Each jaw of the crusher carries two wear dies, one above the other, on a flat seat. I need the bar that locks both of them where they meet.

Take the seat as zero depth and the joint as the centre line. The dies' facing ends are undercut: at the seat each end is 35 mm from the centre line, and it recedes at 20 degrees as you come out from the seat. At a depth of 65 mm a lip on each die closes over the space, all but a 20 mm gap at the joint. Three M36 bolts pull toward the seat with 20.5 kN each, at the middle and 330 mm to either side. Their square heads are 55 mm wide and 22 mm high, and must not turn. The seat is at least 1220 mm long. Rock dust and hammering are constant. Forty-eight a year.

Drawn inward, a bar that widens outward pushes the dies apart and presses them down on the seat. So the section is a trapezium with 20 degree flanks, 76 mm wide at the back and 115 mm at the front. With 61.5 kN from the bolts, each flank presses with 61.5 / (2 x sin 20°) = 90 kN, friction left out.

The back stops 8 mm short of the seat, so the bar can still be drawn in as the flanks bed down. The front lies at 62 mm, 3 mm under the dies' lips, which shield most of it and of the bolt heads from rock. The bar is 1220 mm long, as far as the seat is sure to reach.

Three 39 mm holes take the bolts. A slot 56 mm wide and 22 mm deep runs across the bar at each hole, keeps the head from turning and sinks it flush. The bar is milled from C45 flat bar and phosphated.

The part in build123d (millimetres):

```python
"""Centre wedge."""

import math
from build123d import *

DOVETAIL = 20
CLAMP_HALF = 35
CLAMP_T = 62
JAW_BOLT_Y = (-330, 0, 330)
JAW_BOLT_SEAT = 40
JAW_HOLE = 39
JAW_HEAD = 55
JAW_SLOT = JAW_HEAD + 1
FACE_HALF = 610
Y = Vector(0, 1, 0)
Z = Vector(0, 0, 1)
CUT = Mode.SUBTRACT
STANDING = (Align.CENTER, Align.CENTER, Align.MIN)


def swung(point, angle, origin=(0, 0)):
    """A point (x, z) turned from x toward z, then counted from origin."""
    c, s = math.cos(math.radians(angle)), math.sin(math.radians(angle))
    return (origin[0] + point[0] * c - point[1] * s, origin[1] + point[0] * s + point[1] * c)


def spot(point, y=0):
    return (point[0], y, point[1])


def facing(point, way):
    """The place of a round part whose z points that way."""
    way = Vector(way)
    return Plane(point, x_dir=Z.cross(way) if way.Y else Y, z_dir=way).location


def flare(x):
    """Half the width of a die wedge at x from the seat."""
    return CLAMP_HALF + x * math.tan(math.radians(DOVETAIL))


def outline(*corners, r=0):
    """A closed sketch through corners (x, y) or (x, y, radius); r rounds those that name no radius."""
    with BuildSketch(mode=Mode.PRIVATE) as flat:
        Polygon(*[corner[:2] for corner in corners], align=None)
        for corner in corners:
            if radius := corner[2] if len(corner) > 2 else r:
                fillet(flat.vertices().sort_by_distance((*corner[:2], 0))[0], radius)
    return flat.sketch


def across(sketch, y0, y1, mode=Mode.ADD):
    """Extrudes a side view from y0 to y1."""
    extrude(Plane.XZ.offset(-y0) * sketch, amount=y1 - y0, dir=Y, mode=mode)


section = outline((8, -flare(8)), (CLAMP_T, -flare(CLAMP_T)), (CLAMP_T, flare(CLAMP_T)), (8, flare(8)))
half = FACE_HALF
bolts = JAW_BOLT_Y
bolt_z = 0
angle = 0

with BuildPart() as wedge:
    across(section, -half, half)
    with Locations(*[facing((JAW_BOLT_SEAT, y, bolt_z), spot(swung((1, 0), angle))) for y in bolts]):
        Cylinder(JAW_HOLE / 2, 4 * CLAMP_T, mode=CUT)
        Box(JAW_SLOT, 4 * CLAMP_T, CLAMP_T, align=STANDING, mode=CUT)  # the slot keeps the square head from turning

result = wedge.part
```
